- Guides a sliding 9 mm rod at the mouth of a square tube and forms the front stop of its travel.
- Datum: the tube's front end, on the rod's axis.
- Tube outside: 12 mm square. Inside: 9.6 wide, from 4.8 below the axis to 4.2 above. A 6.2 mm groove runs on to 5.3 above and below; from 4.8 up, the upper one is 7.2 wide.
- Openings in the tube's 0.7 mm skin: on top, 2.5 mm round, centred 3.6 mm in; below, 5.4 wide by 2.4 long with corners of 0.9 radius, centred 5.8 mm in.
- A nearly square nut arrives 2.8 mm inside the end and pushes forward with 34 N. It has 6 mm channels above and below; the lower one begins 4.25 below the axis.
- A sensor strip in the upper groove needs an end stop 5 mm in.
- Side load on the bore: up to 177 N.
- No more than 2 mm may stand ahead of the tube.
- 10,000 a year, fitted without tools, before the rod, which comes in from the tube's rear.

Acetal slides well on an anodised rod and bends enough to snap in, so bearing, stop and latches can be one moulding. The bore is reamed to 9.1 mm, since moulding alone won't hold it round.

Behind a 1.8 mm flange, four corner posts fit the tube and extend the bore to 4.6 mm. The nut strikes only the lower two, which are 2.8 mm long; the upper two stop 0.3 mm short. That puts most of the push beside the main latch.

The main latch is 5.6 wide and 0.95 thick, hollowed to 0.72 in the middle for the rod. Its barb catches 0.65 mm deep over 3.6 mm of straight ledge, so 34 N is 15 MPa at most. At 7.2 mm long, it reaches under the arriving nut, which keeps it from bending out.

A smaller latch above keeps the flange from tilting away, and its 5 mm tongue stops the sensor strip. Both barbs have 0.2 mm of room in their openings and ramps for entry.

CAD program (CadQuery, mm):

```python
"""Front guide. z = 0 on the tube's tip; y is up. The nut stops on the two lower posts, so five sixths of its push go to the main latch between them,
which the nut's underside then keeps from bending back."""

import cadquery as cq
import math

STROKE = 50
OVERTRAVEL = 0.5  # to each hard stop
LEAD_IN, EDGE_BREAK = 0.3, 0.1
SEAT = 0.03  # small clearance, such as the latch tongues' from the bore
CORE_DRAFT = 0.5
TUBE_W, TUBE_R, TUBE_TIP_X = 12, 1, -54.8
TUBE_WALL, TUBE_SKIN, TUBE_REAR_X = 1.2, 0.7, 7.4
TUBE_IN = TUBE_W - 2 * TUBE_WALL
GROOVE_Z = TUBE_W / 2 - TUBE_SKIN
SLIDEWAY_Z = 4.2
SLIDER_R = 0.5
TUBE_HOLE_D, TUBE_HOLE_END = 2.5, 3.6
WINDOW_W, WINDOW_L, WINDOW_END = 5.4, 2.4, 5.8  # for the main latch
MILLED_R = 0.9
BEARING_W = 3
FLANGE_T = 0.6
BEARING_X = TUBE_REAR_X + FLANGE_T
ROD_D = 9
NUT_L = 6
NUT_X = BEARING_X - BEARING_W - OVERTRAVEL
ROD_REAR_X = NUT_X - NUT_L
GUIDE_T, GUIDE_EDGE_R = 1.8, 0.5
GUIDE_BORE, GUIDE_PLAY = ROD_D + 0.1, 0.1  # reamed bore; the posts' play in the tube
POST_L, POST_CORNER = ROD_REAR_X - STROKE - OVERTRAVEL - TUBE_TIP_X, (3.4, 2.3)
LATCH_W, LATCH_L, LATCH_T, LATCH_LEDGE, LATCH_H = 2.6, 5, 0.7, 0.32, 0.4
MAIN_LATCH_W, MAIN_LATCH_L, MAIN_LATCH_T, MAIN_LEDGE = 5.6, 7.2, 0.95, 0.65
SNAP_ROOM = 0.2  # round both barbs in the tube's hole and window, with the flange seated


def slider(play, length):
    """What fits the tube's slideway."""
    return (
        cq.Workplane("XY")
        .center(0, (SLIDEWAY_Z - TUBE_IN / 2) / 2)
        .rect(TUBE_IN - play, SLIDEWAY_Z + TUBE_IN / 2 - play)
        .extrude(-length)
        .edges("|Z")
        .fillet(SLIDER_R)
    )


barb_r, bore_r = TUBE_HOLE_D / 2 - SNAP_ROOM, GUIDE_BORE / 2

# four corner posts, the upper two shorter
guide = (
    slider(GUIDE_PLAY, POST_L)
    .cut(cq.Workplane("XY").rect(2 * POST_CORNER[0], TUBE_W).extrude(-POST_L))
    .cut(cq.Workplane("XY").rect(TUBE_W, 2 * POST_CORNER[1]).extrude(-POST_L))
    .cut(cq.Workplane("XY", origin=(0, TUBE_W / 2, LEAD_IN - POST_L)).rect(TUBE_W, TUBE_W).extrude(-POST_L))
)

# latch tongues above and below, hollowed for the rod
rod_room = cq.Workplane("XY").circle(GUIDE_BORE / 2 + SEAT).extrude(-MAIN_LATCH_L)
tongues = []
for side, width, length, thickness in ((1, LATCH_W, LATCH_L, LATCH_T), (-1, MAIN_LATCH_W, MAIN_LATCH_L, MAIN_LATCH_T)):
    tongue = (
        cq.Workplane("YX")
        .center(side * (GROOVE_Z - thickness / 2), 0)
        .rect(thickness, width)
        .extrude(length, taper=CORE_DRAFT)
    )
    tongues.append(tongue.cut(rod_room))

# the upper barb is round, with a square ledge, and ramped toward the rear
root = GROOVE_Z - LATCH_T / 2
barb_top = GROOVE_Z + LATCH_H
dome_h = LATCH_H - LATCH_LEDGE
dome_r = (barb_r**2 + dome_h**2) / (2 * dome_h)
foot_z = -TUBE_HOLE_END - TUBE_HOLE_D / 2
upper_ramp = (
    cq.Workplane("YZ")
    .polyline([
        (GROOVE_Z - EDGE_BREAK, foot_z),
        (TUBE_W, foot_z),
        (TUBE_W, -TUBE_HOLE_END),
        (GROOVE_Z + LATCH_H + SEAT, -TUBE_HOLE_END),
    ])
    .close()
    .extrude(LATCH_W, both=True)
)
upper_barb = (
    cq.Workplane("XY", origin=(0, 0, -TUBE_HOLE_END))
    .moveTo(0, root)
    .lineTo(barb_r, root)
    .lineTo(barb_r, GROOVE_Z + LATCH_LEDGE)
    .threePointArc((barb_r / 2, barb_top - dome_r + math.sqrt(dome_r**2 - (barb_r / 2) ** 2)), (0, barb_top))
    .close()
    .revolve(360, (0, 0, 0), (0, 1, 0))
    .cut(upper_ramp)
)

# the main barb catches in the tube's window
land_z = LATCH_T - WINDOW_END
main_ramp = (
    cq.Workplane("YZ")
    .polyline([
        (2 * EDGE_BREAK - GROOVE_Z, -MAIN_LATCH_L),
        (-GROOVE_Z - MAIN_LEDGE, land_z),
        (-TUBE_W, land_z),
        (-TUBE_W, -MAIN_LATCH_L),
    ])
    .close()
    .extrude(MAIN_LATCH_W, both=True)
)
main_barb = (
    cq.Workplane("XZ", origin=(0, -root, -WINDOW_END))
    .rect(WINDOW_W - 2 * SNAP_ROOM, WINDOW_L - 2 * SNAP_ROOM)
    .extrude(LATCH_T / 2 + MAIN_LEDGE)
    .edges("|Y")
    .fillet(MILLED_R - SNAP_ROOM)
    .cut(main_ramp)
)

# flange
flange = (
    cq.Workplane("XY")
    .rect(TUBE_W, TUBE_W)
    .extrude(GUIDE_T)
    .edges("|Z")
    .fillet(TUBE_R)
    .faces(">Z")
    .edges()
    .fillet(GUIDE_EDGE_R)
)
mouth_r = GUIDE_BORE / 2 + EDGE_BREAK
bore = (
    cq.Workplane("XZ")
    .polyline([
        (0, -POST_L),
        (bore_r, -POST_L),
        (bore_r, GUIDE_T + bore_r - mouth_r),
        (mouth_r, GUIDE_T),
        (0, GUIDE_T),
    ])
    .close()
    .revolve(360, (0, 0, 0), (0, 1, 0))
)

for piece in (*tongues, upper_barb, main_barb, flange):
    guide = guide.union(piece)

result = guide.cut(bore)
```
